A 150 W motor in the belly of the robot's elbow housing drives the forearm's roll through a toothed belt. It needs a carrier that can be shifted to tension the belt and that takes the motor's heat to the housing, since the space is closed. One per robot, 500 a year.

Origin: elbow axis, mid-plane; x forward, y left, z up.

- Motor: 40 mm square, 30 mm pilot, four M3 on a 46 mm circle. Its face is at x = 31, its shaft points forward, and its axis is at y = −12, z = −49.3, with 2 mm of travel up and down.
- Housing: a milled pad faces right at y = 20. Upright slots, 6 mm wide, pass through it at (x, z) = (5.6, −63.8) and (28.1, −57.5), open to a key from outside. A 3.4 mm hole comes up from the belly at x = 17, y = 14.5.
- The elbow motor's flange reaches down to z = −30 between y = 17 and 24, for x up to 30.

The belt pulls with about 43 N at peak.

The carrier is an angle, milled from 6061-T6 bar: aluminium for the heat, milling because it is small and every face matters.

A 6 mm plate takes the motor, with a 30 mm bore for its pilot and four M3 threads. An 11 mm thick foot runs back beside the motor, 1 mm from it, and lies flat on the housing's pad, where the heat crosses. Two M5 threads through the foot take the clamp screws from outside, so nobody has to reach inside to lock it.

An M3 thread in the foot's lower edge lies between the clamp screws, in line with the hole in the belly. A screw there pulls the bracket down and tightens the belt before the clamps close.

The foot would reach up to z = −28.8 and strike the elbow motor's flange. So 4.5 mm is milled off its top, which leaves 3.3 mm, or 1.3 at the upper end of the travel.

The part in build123d (millimetres):

```python
"""A4 motor bracket."""

import math
from collections import namedtuple
from build123d import *

ARM_OFFSET = 35
X, Y, Z = Vector(1, 0, 0), Vector(0, 1, 0), Vector(0, 0, 1)
CHAMFER = 0.4


def arc(centre, radius, first, last, count):
    """Points of an outline along a circle."""
    turns = [math.radians(first + (last - first) * k / (count - 1)) for k in range(count)]
    return tuple((centre[0] + radius * math.cos(t), centre[1] + radius * math.sin(t)) for t in turns)


PITCH = {2.5: 0.45, 3: 0.5, 4: 0.7, 5: 0.8, 6: 1, 8: 1.25, 10: 1.5, 12: 1, 16: 1, 20: 1}
WASHER = {4: (4.3, 8, 0.5), 5: (5.3, 10, 1), 8: (8.4, 16, 1.6), 10: (10.5, 20, 2)}  # ISO 7089; M4: DIN 6798 A
Motor = namedtuple("Motor", "square flange stator brake brake_d cap cap_d rotor pcd m pilot shaft reach end_m")
MOTOR_150 = Motor(40, 5, 43, 16, 38, 11, 24, 22, 46, 3, 30, 8, 18, 0)
Belt = namedtuple("Belt", "pitch teeth wide driven driver land back groove deep")
BELT_A4 = Belt(3, 93, 6, 44, 28, 0.38, 0.8, 2.1, 1.3)  # HTD 3M


def pitch_r(belt, teeth):
    return teeth * belt.pitch / math.tau


def span(belt):
    """The distance between a belt's pulleys."""
    big, small = pitch_r(belt, belt.driven), pitch_r(belt, belt.driver)
    run = (belt.teeth * belt.pitch - math.pi * (big + small)) / 4
    return run + math.sqrt(run * run - (big - small) ** 2 / 2)


def seat(at, way, across=None):
    """A place whose z points along a way."""
    return Location(Plane(Vector(at), x_dir=(Z if abs(way.X) > 0.9 else X) if across is None else across, z_dir=way))


Bolts = namedtuple("Bolts", "spots way m length grip")  # spots: where the threads begin; way: toward the heads


def pattern(place, points, m, length, grip, z=0, side=1):
    return Bolts([(place * Pos(x, y, z)).position for x, y in points], place.z_axis.direction * side, m, length, grip)


def circle(pcd, count, start=0):
    return arc((0, 0), pcd / 2, start, start + 360, count + 1)[:-1]


def side_bolts(points, y, m, length, grip, place=Location()):
    """Screws along y, from points (x, z)."""
    return Bolts([(place * Pos(x, y, z)).position for x, z in points], Y * math.copysign(1, y), m, length, grip)


def motor_bolts(place, motor, length):
    return pattern(place, circle(motor.pcd, 4, 45), motor.m, length, motor.flange, side=-1)


WEB_OUT = 34
A4_MOTOR_X = 31
A4_MOTOR_Y = -12
BRACKET = 6
A4_MOTOR_Z = ARM_OFFSET - math.sqrt(span(BELT_A4) ** 2 - A4_MOTOR_Y ** 2)
A4_MOTOR = seat((A4_MOTOR_X, A4_MOTOR_Y, A4_MOTOR_Z), X)
BRACKET_SEAT, BRACKET_FOOT, BRACKET_BACK, BRACKET_HALF, BRACKET_TRAVEL = 20, 11, -2, 20.5, 4
BRACKET_R = 64
BRACKET_TURNS = (275, 296)
BRACKET_RELIEF = 4.5
BRACKET_HOLES = arc((0, 0), BRACKET_R, *BRACKET_TURNS, 2)
DRAW_X = 17
DRAW_SEAT = -84.5
BRACKET_BOLTS = side_bolts(BRACKET_HOLES, BRACKET_SEAT, 5, 25, WEB_OUT - BRACKET_SEAT + WASHER[5][2])
DRAW_BOLT = Bolts([Vector(DRAW_X, BRACKET_SEAT - BRACKET_FOOT / 2, A4_MOTOR_Z - BRACKET_HALF)], -Z, 3, 25, A4_MOTOR_Z - BRACKET_HALF - DRAW_SEAT)


def block(x, y, z):
    """A box between two x, two y and two z."""
    return Solid.make_box(*(abs(b - a) for a, b in (x, y, z)), Plane((min(x), min(y), min(z))))


Cut = namedtuple("Cut", "kind spots way d depth more", defaults=(0,))  # spots: the mouths; way: out of the metal


def tapped(bolts, through=0):
    """The threads of a set of screws; more is the depth of the tap drill."""
    pitch = PITCH[bolts.m]
    depth = through + 2 * pitch if through else round(bolts.length - bolts.grip + 2 * pitch, 1)
    return Cut("tap", bolts.spots, bolts.way, bolts.m, depth, depth + 2 * pitch)


def bored(at, way, d, mouth, floor, cored, fit=True):
    """A bore from mouth to floor, measured along the way from a point; more is the hole that is there before. A fit has a lead-in."""
    return Cut("fit" if fit else "bore", [Vector(at) + way * mouth], way, d, mouth - floor, cored)


def machine(cuts):
    """Takes holes, threads and bores out of the part that is being built."""
    tools = []
    for cut in cuts:
        for spot in cut.spots:
            steps = [(cut.d / 2, 0), (cut.d / 2, -cut.depth)]
            if cut.kind == "fit":
                steps = [(cut.d / 2 + 2 * CHAMFER, CHAMFER), (cut.d / 2, -CHAMFER), steps[1]]
            if cut.kind == "vee":
                steps = [(cut.d / 2 + 1, 1), (0.1, 0.1 - cut.depth)]
            if cut.kind == "tap":
                steps += [((cut.d - PITCH[cut.d]) / 2, -depth) for depth in (cut.depth, cut.more)]
            profile = Face(Wire.make_polygon([(r, 0, z) for r, z in [(0, steps[0][1]), *steps, (0, steps[-1][1])]]))
            tools.append(Solid.revolve(profile, 360, Axis.Z).moved(seat(spot, cut.way) * Rot(0, 0, 17)))
    add(tools, mode=Mode.SUBTRACT)


BRACKET_CUTS = [bored(A4_MOTOR.position, -X, MOTOR_150.pilot, 0, -BRACKET - 0.5, 0), tapped(motor_bolts(A4_MOTOR * seat(Z * BRACKET, -Z), MOTOR_150, 0), BRACKET),
                tapped(BRACKET_BOLTS, BRACKET_FOOT), tapped(DRAW_BOLT._replace(length=DRAW_BOLT.length + BRACKET_TRAVEL / 2))]

front, edge, foot = A4_MOTOR_X + BRACKET, A4_MOTOR_Y - BRACKET_HALF, BRACKET_SEAT - BRACKET_FOOT
with BuildPart() as bracket:
    with BuildSketch(Plane.XY.offset(A4_MOTOR_Z)):
        Polygon((front, edge), (front, BRACKET_SEAT), (BRACKET_BACK, BRACKET_SEAT), (BRACKET_BACK, foot), (A4_MOTOR_X, foot), (A4_MOTOR_X, edge), align=None)
    extrude(amount=BRACKET_HALF, both=True)
    add(block((BRACKET_BACK, A4_MOTOR_X), (foot, BRACKET_SEAT), (A4_MOTOR_Z + BRACKET_HALF - BRACKET_RELIEF, 0)), mode=Mode.SUBTRACT)  # clear of the A3 motor's flange
    machine(BRACKET_CUTS)

result = bracket.part
```
